Please design the floor of a valve's drive housing, which also distributes air to two cylinders; 500 a year. From the middle of its underside:

- Side plates, 6 mm thick and 104 wide, stand 16 mm up, inner faces at ±139. Their lower edges have M3 threads at ±30 for 16 mm screws, 6 mm engaged.
- Covers, 2 mm thick and 277 wide, have inner faces 50 mm front and back, with M3 screws at ±53 and ±126, 7.5 up.
- Four 9.92 mm air tubes with O-rings stand at ±108, ±40. They end 26 mm up; their wider bodies start at 33.
- Two M5 elbows enter from the right at ±40, 21 up, seating at 138.5. The front one feeds both front tubes, the rear one both rear tubes.

A yoke, 56 mm wide, dips to 24 mm up, its screw heads to 18. Air is 0.66 MPa, at 60 °C.

Yoke and air passages want the same height. The yoke's screw heads come down to 18 mm, so the floor is 16 mm thick. The air holes lie at 21 mm with the tube sockets above them, which needs metal up to 32 mm. So two ribs, 17.5 mm wide, rise along front and back, and the yoke dips into the 65 mm trough between them with 4.5 mm clear on each side.

Each rib has one straight 4.2 mm gallery, gun drilled 253 mm from the right end. It passes under both sockets and stops blind, so its only open end is the M5 port and no plug is needed. A 5 mm drop joins each socket to it. The sockets have 30° lead-ins for the O-rings.

The long sides are set back 2 mm, so the covers lie flush. Pockets 6 mm deep hide the M3 heads and leave 10 mm under them, so 6 mm of screw reaches the side plate.

It is milled from 6061-T6 plate, which has no casting pores to leak air, and anodised.

The part in FreeCAD (millimetres):

```python
"""Bottom plate. Also the manifold: each gallery feeds both cylinders."""

from math import radians, tan
import FreeCAD as App
import Part
from FreeCAD import Vector

PITCH = {3: 0.5, 4: 0.7, 5: 0.8, 6: 1, 8: 1.25, 10: 1.5, 12: 1.25}
TAP_DEPTH = {3: 7, 5: 10, 6: 16, 8: 16, 10: 19, 12: 21}
CLEARANCE = {3: 3.4, 5: 5.5, 6: 6.6, 8: 9, 10: 11}
COUNTERBORE = {3: 6.5, 6: 11, 8: 14, 10: 17.5}
LEAD_IN, LEAD_ANGLE = 0.5, 30  # where an O-ring enters a bore
BOX_W = 290
SIDE_T = 6
BOTTOM_T = 16
BOX_D = 104
COVER_T = 2
INNER_X, INNER_Y = BOX_W / 2 - SIDE_T, BOX_D / 2 - COVER_T
SIDE_X = INNER_X + SIDE_T / 2
EDGE_SCREWS, BOTTOM_GRIP = [(0, -30), (0, 30)], 10
BOTTOM_SCREWS = [(x, y) for x in (-SIDE_X, SIDE_X) for _, y in EDGE_SCREWS]
HEAD_POCKET, HEAD_POCKETS = (SIDE_T + COUNTERBORE[3], COUNTERBORE[3]), [(x, y) for x in (-BOX_W / 2, BOX_W / 2) for _, y in EDGE_SCREWS]
COVER_Y = INNER_Y + COVER_T / 2
COVER_SCREWS = [(x, 7.5) for x in (-126, -53, 53, 126)]
CYL_W = 62
CYL_X = INNER_X - CYL_W / 2
AIR_Y, GALLERY_Z, DUCT_D = 40, 21, 4.2  # closing air in front, opening air behind
GALLERIES, GALLERY_L = [(-AIR_Y, GALLERY_Z), (AIR_Y, GALLERY_Z)], INNER_X + CYL_X + 6
RISERS = [(x, y) for x in (-CYL_X, CYL_X) for y in (-AIR_Y, AIR_Y)]
SOCKET_D = 10
SOCKET_H = 6
DROP_D = 5
RIB_X, RIB_H, TROUGH_W = INNER_X - 0.5, 32, 65  # ribs round the galleries, the yoke's trough between them


def sink(shape, places, into, d, depth):
    """Bores from places on a face, in the direction into the metal."""
    return shape.cut([Part.makeCylinder(d / 2, depth, p, into) for p in places])


def tap(shape, places, into, size):
    depth = TAP_DEPTH[size]
    shape = sink(shape, places, into, size, depth)
    return sink(shape, places, into, size - PITCH[size], depth + 3 * PITCH[size])


def lead_in(shape, places, into, d):
    height = LEAD_IN / tan(radians(LEAD_ANGLE))
    return shape.cut([Part.makeCone(d / 2 + LEAD_IN, d / 2, height, p, into) for p in places])


def slot(x, y, length, width, height):
    """Slot along x, centred on (x, y), standing on z = 0."""
    r = width / 2
    a = length / 2 - r
    p1, p2 = Vector(x - a, y - r, 0), Vector(x + a, y - r, 0)
    p3, p4 = Vector(x + a, y + r, 0), Vector(x - a, y + r, 0)
    wire = Part.Wire([
        Part.LineSegment(p1, p2).toShape(),
        Part.Arc(p2, Vector(x + a + r, y, 0), p3).toShape(),
        Part.LineSegment(p3, p4).toShape(),
        Part.Arc(p4, Vector(x - a - r, y, 0), p1).toShape(),
    ])
    return Part.Face(wire).extrude(Vector(0, 0, height))


plate = Part.makeBox(BOX_W, BOX_D, BOTTOM_T, Vector(-BOX_W / 2, -BOX_D / 2, 0))
plate = plate.cut([
    Part.makeBox(2 * INNER_X, COVER_T, BOTTOM_T, Vector(-INNER_X, y - COVER_T / 2, 0))
    for y in (-COVER_Y, COVER_Y)
])
rib_w = INNER_Y - TROUGH_W / 2
plate = plate.multiFuse([
    Part.makeBox(2 * RIB_X, rib_w, RIB_H, Vector(-RIB_X, y, 0))
    for y in (-INNER_Y, TROUGH_W / 2)
]).removeSplitter()

inlets = [Vector(RIB_X, y, z) for y, z in GALLERIES]
plate = sink(plate, inlets, Vector(-1, 0, 0), DUCT_D, GALLERY_L)
plate = sink(plate, inlets, Vector(-1, 0, 0), 5, TAP_DEPTH[5])

risers = [Vector(x, y, RIB_H) for x, y in RISERS]
plate = sink(plate, risers, Vector(0, 0, -1), SOCKET_D, SOCKET_H)
plate = lead_in(plate, risers, Vector(0, 0, -1), SOCKET_D)
plate = sink(plate, risers, Vector(0, 0, -1), DROP_D, RIB_H - GALLERY_Z)

# open pockets for the screws' heads
plate = plate.cut([slot(x, y, *HEAD_POCKET, BOTTOM_T - BOTTOM_GRIP) for x, y in HEAD_POCKETS])
plate = sink(plate, [Vector(x, y, 0) for x, y in BOTTOM_SCREWS], Vector(0, 0, 1), CLEARANCE[3], BOTTOM_T)

for side in (-1, 1):
    plate = tap(plate, [Vector(x, side * INNER_Y, z) for x, z in COVER_SCREWS], Vector(0, -side, 0), 3)

result = plate.removeSplitter()
Part.show(result)
```
